- Job: closes the battery case on the back of a walking brace's belt. The wearer may lean on it in a chair.
- Datum: centre of the case's open rim, with X along its length and Z outward.
- Case: rim 120 × 68 mm with 6 mm corner radius and 2 mm walls.
- Fixing points in the case: four posts flush with the rim at X ±54, Y ±28 mm. Their pilot holes take 2.2 × 9.5 mm tapping screws, with heads 4.2 mm across and 1.8 mm high, and are 9 mm deep.
- Battery: 35 × 52 mm, centred at X 32 mm to one side. It stands 1 mm above the rim and needs at least 2 mm more for swelling and wires.
- Room: up to 10 mm outward from the rim.
- Indoor use; opened only for service.
- 20 a year.

The lid has to clear a battery that stands proud of the case, and leave nothing sharp against a chair back. At 20 a year a mould can't pay, so it is printed in PA12.

It is a shallow tray, 120 × 68 × 9 mm, with a 5 mm floor and 2 mm walls that meet the case's walls. The inside is 4 mm deep, which leaves 3 mm over the battery.

The floor is thicker than the walls because the wearer may lean on it. Taking 200 N spread over the lid, and 1700 MPa for PA12, a 2 mm floor of 116 × 64 mm, resting on its edges, would bow 0.102 × 0.027 × 64⁴ / (1700 × 2³) = 3.4 mm. Only 1 mm is free beyond the room for swelling and wires, so it would miss by 2.4 mm and press on the battery. At 5 mm the floor bows 0.2 mm. The added 3 mm lies outward, and the lid's 9 mm of height stays within the 10 mm of room.

Four 8.5 mm posts meet those of the case and run into the side walls. Each has a 5 mm well, 7 mm deep, so the 1.8 mm screw head lies below the surface. The 2 mm left under the head lets 7.5 mm of screw into the pilot, short of its 9 mm depth. The clearance holes are 2.6 mm.

The outer edge is rounded to 2.5 mm for the chair back. The lid is symmetrical, so it fits either way round.

The model, in OpenSCAD:

```openscad
// Battery lid, drawn face down: z = 0 is its outer face, and z = 9 meets the case's rim.

$fn = 96;
eps = 0.01;

WALL = 2;
POST = 7.5;
CASE = [120, 68, 6];  // length, width, corner radius
CASE_LID_H = 9;
CASE_LID_FLOOR = 5;  // keeps a leaning wearer's weight off the battery
CASE_LID_SCREWS = [for (y = [28, -28], x = [-54, 54]) [x, y]];
edge = 2.5;

length = CASE[0];
width = CASE[1];
corner = CASE[2];

post_r = POST / 2 + 0.5;
screw_r = 1.3;
well_r = 2.5;

module rounded_rectangle(length, width, r) {
    offset(r = r)
        square([length - 2 * r, width - 2 * r], center = true);
}

// One upright corner of the lid, its bottom edge rounded
module corner_post() {
    steps = $fn / 4;
    rotate_extrude()
        polygon(concat(
            [[0, 0]],
            [for (i = [0 : steps])
                let (a = -90 + 90 * i / steps)
                [corner - edge + edge * cos(a), edge + edge * sin(a)]],
            [[corner, CASE_LID_H], [0, CASE_LID_H]]
        ));
}

module shell() {
    difference() {
        hull()
            for (x = [-1, 1], y = [-1, 1])
                translate([x * (length / 2 - corner), y * (width / 2 - corner), 0])
                    corner_post();
        translate([0, 0, CASE_LID_FLOOR])
            linear_extrude(CASE_LID_H)
                rounded_rectangle(length - 2 * WALL, width - 2 * WALL, corner - WALL);
    }
}

difference() {
    union() {
        shell();
        for (p = CASE_LID_SCREWS)
            translate([p[0], p[1], WALL])
                cylinder(r = post_r, h = CASE_LID_H - WALL);
    }
    // Each well lets a screw through from outside
    for (p = CASE_LID_SCREWS)
        translate([p[0], p[1], -eps]) {
            cylinder(r = screw_r, h = CASE_LID_H + 2 * eps);
            cylinder(r = well_r, h = CASE_LID_H - WALL + eps);
        }
}
```
